- Turns a motor's rotation into a 55 mm stroke, within 1 mm, by carrying a roller round the shaft.
- Datum: the shaft's axis and the crank's front plane.
- Shaft: 6 mm, with a flat at 5.5 mm over its last 12 mm. It comes from behind and ends 0.5 mm short of the front plane.
- Roller: runs on a shoulder screw that seats on the front plane, with an M5 thread 9.5 mm long.
- Sensor flag: 1 mm sheet on the rear, opposite the roller, held by two M3 by 5 screws at 11 and 19 mm from the shaft.
- Room: a slider passes 2 mm in front of the plane. The motor's boss begins 15.5 mm behind it. A sensor limits the swing to 41 mm radius.
- Load: 0.25 N·m in service, 1.1 N·m at the motor's limit; up to 80 N on the roller.
- 31 rpm; 900 a year.

Half the stroke fixes the roller's hole at 27.5 mm from the shaft. I mill the crank from 6061-T6 flat bar and make both holes in the same set-up, so the throw does not depend on re-clamping.

It is 12 mm thick. That takes the whole 9.5 mm thread of the shoulder screw, covers nearly all of the shaft's flat, and leaves 4 mm of metal either side of an M4 set screw at mid-thickness. The set screw bears on the flat. At 1.1 N·m the force at the shaft's surface is 1.1 / 0.003 = 367 N, so I do not rely on a plain round shaft.

The outline is a simple slot shape, 20 mm wide. The roller's end reaches 37.5 mm, inside the 41 mm limit. The other end runs to 26 mm and carries the flag on two blind M3 threads, 6 mm deep. The bore is 6.02 mm, with 0.5 mm chamfers to start it on the shaft.

The part in FreeCAD (millimetres):

```python
"""Crank. Its front lies on z = 0; the roller stands on +x and the set screw on +y."""

import FreeCAD as App
import Part
from FreeCAD import Vector

STROKE = 55
THROW = STROKE / 2
CRANK_W = 20
CRANK_T = 12
CRANK_TAIL = 16
CRANK_BORE = 6.02
FLAG_SCREWS = (11, 19)
FLAG_THREAD = 6
LEAD_IN = 0.5
PITCH = {3: 0.5, 4: 0.7, 5: 0.8, 6: 1, 8: 1.25, 10: 1}  # M10 has the fine pitch
UP = Vector(0, 0, 1)
FRONT = Vector(0, -1, 0)
RIGHT = Vector(1, 0, 0)


def blind_thread(d, depth):
    """A tapped hole down from z = 0, drilled three pitches deeper."""
    core, floor = (d - PITCH[d]) / 2, depth + 3 * PITCH[d]
    thread = Part.makeCylinder(d / 2, depth, Vector(0, 0, -depth))
    drill = Part.makeCylinder(core, floor - depth, Vector(0, 0, -floor))
    tip = Part.makeCone(0, core, 0.6 * core, Vector(0, 0, -floor - 0.6 * core))
    return thread.multiFuse([drill, tip]).removeSplitter()


def rims(part, radius):
    return [e for e in part.Edges if isinstance(e.Curve, Part.Circle) and abs(e.Curve.Radius - radius) < 1e-4]


thread = blind_thread(3, FLAG_THREAD)

r = CRANK_W / 2
a = Vector(-CRANK_TAIL, -r, -CRANK_T)
b = Vector(THROW, -r, -CRANK_T)
c = Vector(THROW, r, -CRANK_T)
d = Vector(-CRANK_TAIL, r, -CRANK_T)
outline = Part.Wire([
    Part.LineSegment(a, b).toShape(),
    Part.Arc(b, Vector(THROW + r, 0, -CRANK_T), c).toShape(),
    Part.LineSegment(c, d).toShape(),
    Part.Arc(d, Vector(-CRANK_TAIL - r, 0, -CRANK_T), a).toShape(),
])
crank = Part.Face(outline).extrude(UP * CRANK_T)

crank = crank.cut(Part.makeCylinder(CRANK_BORE / 2, CRANK_T + 2, Vector(0, 0, -CRANK_T - 1)))
crank = crank.makeChamfer(LEAD_IN, rims(crank, CRANK_BORE / 2))

holes = [
    Part.makeCylinder(5 / 2, CRANK_T + 2, Vector(THROW, 0, -CRANK_T - 1)),  # M5
    Part.makeCylinder(4 / 2, CRANK_W / 2, Vector(0, CRANK_W / 2, -CRANK_T / 2), FRONT),  # M4
]
for x in FLAG_SCREWS:
    place = App.Placement(Vector(-x, 0, -CRANK_T), App.Rotation(RIGHT, 180))
    holes.append(thread.transformed(place.toMatrix()))
for hole in holes:
    crank = crank.cut(hole)

result = crank
Part.show(result)
```
